A water cannon's swivel needs a hard stop at each end of its travel, made by a collar keyed to the spindle; in one swivel the spindle turns, in the other the casting round it. Along the 90 mm spindle, from its flange, the worm wheel ends at 62 mm and the inner ring of a 90 × 115 mm bearing starts at 82 mm; the collar also spaces the two. An 8 mm key with round ends stands 2 mm proud up to 77.5 mm. The casting is bored 115.4 mm, and has a stop notch out to 66.5 mm radius, from 62 to 74 mm, cut for a lug 12 mm wide in line with the key. Up to 66 mm the casting sits in the gear housing's 128 mm bore, which closes the notch at 64 mm radius. The drive can push with 125 N m. There are two swivels to a cannon: 240 collars a year.

Spacer and stop are one piece of 6061-T6. It is turned from thick tube with a full rim, the rim is milled away except for the lug, and the keyway is broached.

The body is 106 mm across and 20 mm long. Its last 2 mm step down to 97 mm, so that it presses only on the bearing's inner ring.

The lug is 12 mm wide and 11 mm high and reaches 63 mm radius, 3.5 mm short of the notch's wall; its corners clear the housing's bore by 0.8 mm. At 125 N m it takes 125/0.060 = 2.1 kN, 7 mm out from the body, or about 55 MPa in bending at its root, where 3.2 mm fillets ease the corner. The key is the harder spot: 2.8 kN on some 22 mm² is about 130 MPa, roughly half the alloy's yield.

The model, in CadQuery:

```python
"""Stop collar. Keyed between the worm wheel and the second bearing; its lug sweeps a notch in the casting."""

import cadquery as cq

SPINDLE_D = 90
SWIVEL_BEARING = (17, 82)
PILOT_Z = 62
STOP_LUG_R = 63
STOP_LUG_WIDTH = 12
STOP_LUG_H = 11

WHEEL_BORE = SPINDLE_D + 0.08

end, half = SWIVEL_BEARING[1], STOP_LUG_WIDTH / 2
base = cq.Workplane("XY", origin=(0, 0, PILOT_Z))

lug = (
    base.moveTo((SPINDLE_D / 2 + STOP_LUG_R) / 2, 0)
    .rect(STOP_LUG_R - SPINDLE_D / 2, STOP_LUG_WIDTH)
    .extrude(STOP_LUG_H)
    .edges("|Z and >X")
    .fillet(1.5)
)
wheel_keyway = base.box(SPINDLE_D / 2 + 2.2, 8, end - PILOT_Z, centered=(False, True, False))

collar = (
    base.circle(106 / 2)
    .extrude(end - PILOT_Z - 2)
    .union(lug)
    .edges("|Z")
    .filter(lambda e: abs(abs(e.Center().y) - half) < 0.01 and e.Center().x < 54)
    .fillet(3.2)
    .union(base.circle(97 / 2).extrude(end - PILOT_Z))
    .cut(base.circle(WHEEL_BORE / 2).extrude(end - PILOT_Z))
    .faces("<Z")
    .edges("%CIRCLE")
    .filter(lambda e: abs(e.radius() - WHEEL_BORE / 2) < 0.01)
    .chamfer(0.5)
    .cut(wheel_keyway)
)

result = collar
```
